On a vacuum lift, a KF40 flange hangs below a base plate and is pressed onto a chamber's port. This ring passes the force on. Datum: the flange's sealing face at z 0, z up, angles from the first pressing screw.

- Flange: 55 mm diameter, 3 mm rim, then a back sloping at 15° to a 44.5 mm neck.
- Two M8 screws press down at radius 38.5, at 0° and 180°, with 1.1 kN each.
- Off the chamber, ring and flange hang from three shoulder screws on a 63 mm circle at −90°, 30° and 150°. Their shoulders end at z 13.3, followed by 9.5 mm of M5.
- The flange must not drop out of the ring, yet must come out downward for service.
- The plate's pocket leaves 75 mm across the middle and R7.5 round each M8 screw. The ring strays 0.75 mm in it.
- The flange reaches 100 °C.
- 100 a year.

The ring has to turn two point loads into an even push on a sloping flange. It is turned from 90 mm bar in 6061-T6, which takes 100 °C, and its bore carries the same 15° cone as the flange. Above the cone the bore is 44.7 mm, 0.2 mm over the neck.

Milling then takes the outside down to a 72 mm hub with two R6 ears centred under the M8 screws. That leaves 1.5 mm to the pocket all round, twice the float.

The body is 10.3 mm thick, from z 3 to 13.3, so the 9.5 mm M5 threads fit in it. I estimate 94 MPa at the worst place, still to be tested.

Three radial M4 holes at z 8.5 take set screws that bear on the neck. They hold the flange while it hangs, and backing them off releases it downward. They lie 60° from the shoulder screws, so the threads do not meet. The ring is anodised.

The model, in OpenSCAD:

```openscad
// Clamp ring. z = 0 is the flange's sealing face. The first pressing screw lies at 48 degrees from x, so add 48 to the brief's angles.

$fn = 192;
eps = 0.01;

STOCK = 12.7;
FOOT_H = 30;
DECK = FOOT_H + STOCK;  // top of the base plate, above the lift's feet
CHAMBER_PAD = 15;
RING_WEB = 3.9;
PORT_FLOAT = 1.5;
KF_Z = CHAMBER_PAD + RING_WEB - PORT_FLOAT;  // height of the KF40 flange's sealing face (ISO 2861) above the lift's feet, as it hangs off the chamber
KF_D = 55;
KF_RIM = 3;
KF_TAPER = 15;
HANGERS = 3;
HANGER_PCD = 63;
HANGER_L = 12;
RING_BAR = 90;
RING_D = 72;
RING_BORE = 44.7;
RING_TOP = DECK - HANGER_L - KF_Z;
RING_SCREW_Z = 8.5;
EAR_PITCH = 77;
EAR_ANGLE = 48;
EAR_R = 6;

// Height of the KF flange's sloping back at that diameter
function kf_back(d) = KF_RIM + (KF_D - d) / 2 * tan(KF_TAPER);

// Revolves (diameter, z) corners about z
module turned(outline) {
    rotate_extrude()
        polygon([for (p = outline) [p[0] / 2, p[1]]]);
}

// Outline of the clamp ring with its two ears
module lozenge() {
    hull() {
        circle(d = RING_D);
        for (a = [EAR_ANGLE, EAR_ANGLE + 180])
            translate(EAR_PITCH / 2 * [cos(a), sin(a)])
                circle(r = EAR_R);
    }
}

HANGER_ANGLE = EAR_ANGLE - 90;
RING_SCREW_ANGLE = EAR_ANGLE + 90;

module clamp_ring_blank() {
    turned([
        [KF_D, KF_RIM],
        [RING_BAR, KF_RIM],
        [RING_BAR, RING_TOP],
        [RING_BORE, RING_TOP],
        [RING_BORE, kf_back(RING_BORE)]
    ]);
}

// The seal screws press on its ears, and its 15 degree cone on the back of the KF40 flange, whose face lies at z = 0
module clamp_ring() {
    difference() {
        intersection() {
            clamp_ring_blank();
            linear_extrude(RING_TOP + eps) lozenge();
        }
        // Off the chamber it hangs from the base plate, and set screws keep the flange in it
        for (k = [0 : HANGERS - 1]) {
            rotate([0, 0, HANGER_ANGLE + k * 360 / HANGERS])
                translate([HANGER_PCD / 2, 0, 0])
                    cylinder(d = 5, h = RING_TOP + eps);
            rotate([0, 0, RING_SCREW_ANGLE + k * 360 / HANGERS])
                translate([0, 0, RING_SCREW_Z])
                    rotate([0, 90, 0])
                        cylinder(d = 4, h = RING_BAR / 2);
        }
    }
}

clamp_ring();
```
